When a DC magnet is switched off, leftover magnetism can hold its armature on the pole. Two of these pins stop that by keeping the iron faces apart.

- The armature is a 6 mm steel plate. Closed, its underside must stand 0.5 mm off a flat steel pole disc, 60 across.
- The pins sit 23 mm to either side of the core's axis. The armature's central eye, countersunk, reaches 15.5 from that axis.
- The pair takes a holding pull of up to 500 N, and a landing blow at each of 2.5 million closings.
- They must never work loose, and must not carry flux across the gap.
- 4,000 a year.

Steel would bridge the very gap that the pin is there to keep, so the pin is brass, turned and parted from rod.

The head alone sets the gap: it is 0.5 thick and its face is finished in a collet. At 7 across it reaches from 19.5 to 26.5 mm from the core's axis, between the eye and the disc's rim. Half of 500 N on 38 mm² is 6.5 MPa, which is low for brass; wear under millions of blows is to be tested.

A 4 mm shank fills the armature's thickness. The tail is riveted over to 6 across and 1.2 high, which leaves no thread to loosen.

CAD program (FreeCAD, mm):

```python
"""Residual pin. With its tail riveted over the armature."""

import FreeCAD as App
import Part
from FreeCAD import Vector

SHAFT_Z = 45.5
SHAFT_A = 20
SHAFT_TOP = SHAFT_A / 2
FOOT_Z, CORE_L = -58, 108
DISC_T = 5
POLE_Z = FOOT_Z + CORE_L + DISC_T
ARMATURE_T = 6
RESIDUAL_D = 4
RESIDUAL_HEAD = 7
RESIDUAL_TAIL = (6, 1.2)
RESIDUAL_GAP = SHAFT_Z + SHAFT_TOP - POLE_Z

r, tail, top = RESIDUAL_D / 2, RESIDUAL_TAIL[0] / 2, ARMATURE_T + RESIDUAL_TAIL[1]

head = Part.makeCylinder(RESIDUAL_HEAD / 2, RESIDUAL_GAP, Vector(0, 0, -RESIDUAL_GAP))
shank = Part.makeCylinder(r, ARMATURE_T)
rivet = Part.makeCylinder(tail, RESIDUAL_TAIL[1], Vector(0, 0, ARMATURE_T))
rivet = rivet.makeFillet(0.5, [e for e in rivet.Edges if abs(e.CenterOfMass.z - top) < 1e-6])

result = head.multiFuse([shank, rivet]).removeSplitter()
Part.show(result)
```
